An ice cream freezer needs its insulation closed in. This piece covers one flank and half of the top; a second piece covers the rest. Datum is the centre of the barrel's mouth, y to the rear, z up. The steel front plate ends at y 11 and the back plate starts at y 300; both reach 122 mm to either side, from z -72 to z 365. A steel base closes the bottom. The hopper, 196 wide and 240 deep outside with 20 mm corners, is centred at y 155.5 and rises through the top. On the left, the 8 mm neck of a temperature probe comes out at y 278, z 0. Liquid foam is poured in through the back plate and must push its air out at the right, near the front. The outside is wiped with food cleaners, and no moisture may reach the foam. We need 400 a year.

Moisture must stay out, so every edge is welded, and the plates around it are steel: 304 sheet of 1.2 mm welds to them and stands the cleaners.

One bend makes a flank of 437 mm and half a top of 122 mm, 289 mm long to fill the space between the plates. A half opening follows the hopper with 0.1 mm of room all round, close enough to weld. That leaves a strip of about 24 mm beside and at each end of the hopper.

Left and right can be the same piece turned end for end, because the hopper lies midway between the plates. The one 8.4 mm hole sits 122.5 mm from the middle. On the left it comes to y 278 and passes the probe; on the right it comes to y 33, where it can let the air out. So one blank and one bend serve both sides.

The vent lies only 72 mm above the base, and with the freezer upright the foam would shut it with 365 mm still to fill. So the freezer must be poured lying on its left side, on blocks that clear the probe, with its front and its base end tipped up to bring the vent to the top. The pouring hole is plugged as soon as the foam is in.

Left bare, the hole would let moisture in: the vent is 8.4 mm wide, and there is a gap of 0.2 mm round the probe's neck. So both are closed with food-grade silicone: the neck with a bead all round, which cures before pouring, and the vent with a plug flush with the sheet, once the foam has set and is cut back 3 mm.

CAD program (build123d, mm):

```python
"""Freezer hood. One side, and half of the top; welded tight to the hopper all round.

Drawn as the right-hand piece. Its origin lies midway between the plates, 155.5 behind the centre of the barrel's mouth.
"""

from build123d import *

UP = (0, 0, 1)
RIGHT = (1, 0, 0)
LEFT = (-1, 0, 0)
BACK = (0, 1, 0)
SKIN = 1.2
BEARER_Z = 1040
SENSOR_HOLE = 8.4
BARREL_Z = 1115
BARREL_L = 270
BARREL_Y = 3
MOUTH_T = 8
CAP_T = 10
CAP_Y = BARREL_Y + BARREL_L
CASE_X = 122
CASE_BACK = 300
CASE_TOP = 365
CASE_T = 3
CASE_FRONT, CASE_Z = MOUTH_T + CASE_T, BEARER_Z + CASE_T - BARREL_Z
POCKET_Y = CAP_Y + CAP_T / 2
HOPPER_W = 196
HOPPER_D = 240
HOPPER_R = 20
HOPPER_Y = (CASE_FRONT + CASE_BACK) / 2


def at(x=0, y=0, z=0, up=UP, east=None):
    """A place whose own z points along up, and its own x along east."""
    return Plane((x, y, z), x_dir=east or (BACK if abs(up[0]) > 0.9 else RIGHT), z_dir=up).location


def block(x0, x1, y0, y1, z0, z1, radius=0, mode=Mode.ADD):
    """A box, with its upright edges rounded if a radius is given."""
    with BuildSketch(Plane(((x0 + x1) / 2, (y0 + y1) / 2, z0))) as outline:
        RectangleRounded(x1 - x0, y1 - y0, radius) if radius else Rectangle(x1 - x0, y1 - y0)
    extrude(outline.sketch, z1 - z0, mode=mode)


def slab(width, height, thickness, radius=0, z=0, mode=Mode.ADD):
    block(-width / 2, width / 2, -height / 2, height / 2, z, z + thickness, radius, mode)


def rods(diameter, starts, way, length, mode=Mode.ADD):
    with Locations(*[at(*p, up=way) for p in starts]):
        Cylinder(diameter / 2, length, align=(Align.CENTER, Align.CENTER, Align.MIN), mode=mode)


def holes(diameter, starts, way=UP, depth=8):
    rods(diameter, starts, way, depth, Mode.SUBTRACT)


def fold(plane, points, thickness, length, radii=None):
    """Sheet with square bends: it lies left of the line through points, and runs along the plane's normal."""
    corners = [Vector(*p) for p in points]
    ways = [(b - a).normalized() for a, b in zip(corners, corners[1:])]
    faces = []
    for gap in (0, thickness):
        lefts = [Vector(-w.Y, w.X) * gap for w in ways]
        edges, here = [], corners[0] + lefts[0]
        for k, (corner, u, v) in enumerate(zip(corners[1:], ways, ways[1:])):
            radius = (radii[k] if radii else thickness) + (thickness if u.cross(v).Z > 0 else 0)
            start, end = corner - u * radius + lefts[k], corner + v * radius + lefts[k + 1]
            if (start - here).length > 1e-6:
                edges.append(Edge.make_line(here, start))
            edges.append(Edge.make_tangent_arc(start, u, end))
            here = end
        faces.append(edges + [Edge.make_line(here, corners[-1] + lefts[-1])])
    ends = [Edge.make_line(faces[0][0] @ 0, faces[1][0] @ 0), Edge.make_line(faces[0][-1] @ 1, faces[1][-1] @ 1)]
    extrude(plane * Face(Wire(faces[0] + faces[1] + ends)), length, dir=plane.z_dir)


with BuildPart() as hood:
    fold(Plane.XZ.offset(HOPPER_Y - CASE_BACK), [(CASE_X, CASE_Z), (CASE_X, CASE_TOP), (0, CASE_TOP)], SKIN, CASE_BACK - CASE_FRONT)
    slab(HOPPER_W + 0.2, HOPPER_D + 0.2, 5, HOPPER_R + 0.1, CASE_TOP - 5, Mode.SUBTRACT)
    holes(SENSOR_HOLE, [(CASE_X, HOPPER_Y - POCKET_Y, 0)], LEFT)  # on the left for the barrel probe, on the right a vent for the foam; both are sealed with food-grade silicone

result = hood.part
```
